A cover is wanted for the open side of a small controller box on a bench mill, two a year. It carries the cooling fan.

Coordinates are from the middle of the opening, x to the right and y up:

- The box is 110 x 126 mm outside, with 5 mm corner radii. Screw posts for 2.9 mm tapping screws stand at x ±50, y ±58.
- The fan is 40 x 40 x 10 mm, with holes on a 32 mm square, and blows inward. Its M3 x 20 screws also pass through a 1.5 mm guard and a 2.4 mm nut.
- Three motor drivers with heat sinks sit at (31, -25), (9, -25) and (27, 13). Each gives off about 1.5 W.
- The air needs a way out that the fan doesn't choke.
- The user should see the board's lights without opening the box.
- 24 V inside; indoor dust.

Seeing the lights asks for a clear sheet, and every feature is a hole through it, so I laser-cut the lid from 3 mm acrylic. It needs no bends and no tooling. Lid, fan, guard and nut add up to 16.9 mm, which suits the 20 mm screws.

The fan's 36 mm opening is centred at (22, -6), among the three drivers. Their heat sinks lie 19 to 23 mm from its centre, just round its rim, where the air turns outward across the board.

The outlet is four slots, 6 x 60 mm, in the left half. Together they open 1,400 mm², twice the 700 mm² ring between the fan's hub and its bore, so they don't throttle it. Webs of 4 mm remain between the slots. The outline follows the box, and four 3.4 mm holes take the corner screws with some play.

CAD program (build123d, mm):

```python
"""Lid."""

from build123d import *

CLEAR = {3: 3.4, 4: 4.5, 5: 5.5, 6: 6.6}
TRAY_WIDTH = 110
TRAY_HEIGHT = 126
TRAY_RADIUS = 5
LID = 3
LID_VENTS = 4
LID_VENT = (6, 60)
LID_VENT_PITCH = 10
LID_VENT_X = -26
FAN_HOLES = 32
FAN_BORE = 36
FAN_X = 22
BOARD_DROP = 6
LID_HOLES = (TRAY_WIDTH - 2 * TRAY_RADIUS, TRAY_HEIGHT - 2 * TRAY_RADIUS)


def lid_outline():
    with BuildSketch() as outline:
        RectangleRounded(TRAY_WIDTH, TRAY_HEIGHT, TRAY_RADIUS)
        with GridLocations(*LID_HOLES, 2, 2):
            Circle(CLEAR[3] / 2, mode=Mode.SUBTRACT)
        with Locations((FAN_X, -BOARD_DROP)):
            Circle(FAN_BORE / 2, mode=Mode.SUBTRACT)
            with GridLocations(FAN_HOLES, FAN_HOLES, 2, 2):
                Circle(CLEAR[3] / 2, mode=Mode.SUBTRACT)
        with Locations((LID_VENT_X, -BOARD_DROP)), GridLocations(LID_VENT_PITCH, 0, LID_VENTS, 1):
            SlotOverall(LID_VENT[1], LID_VENT[0], rotation=90, mode=Mode.SUBTRACT)
    return outline.sketch


with BuildPart() as lid:
    extrude(lid_outline(), amount=LID)

result = lid.part
```
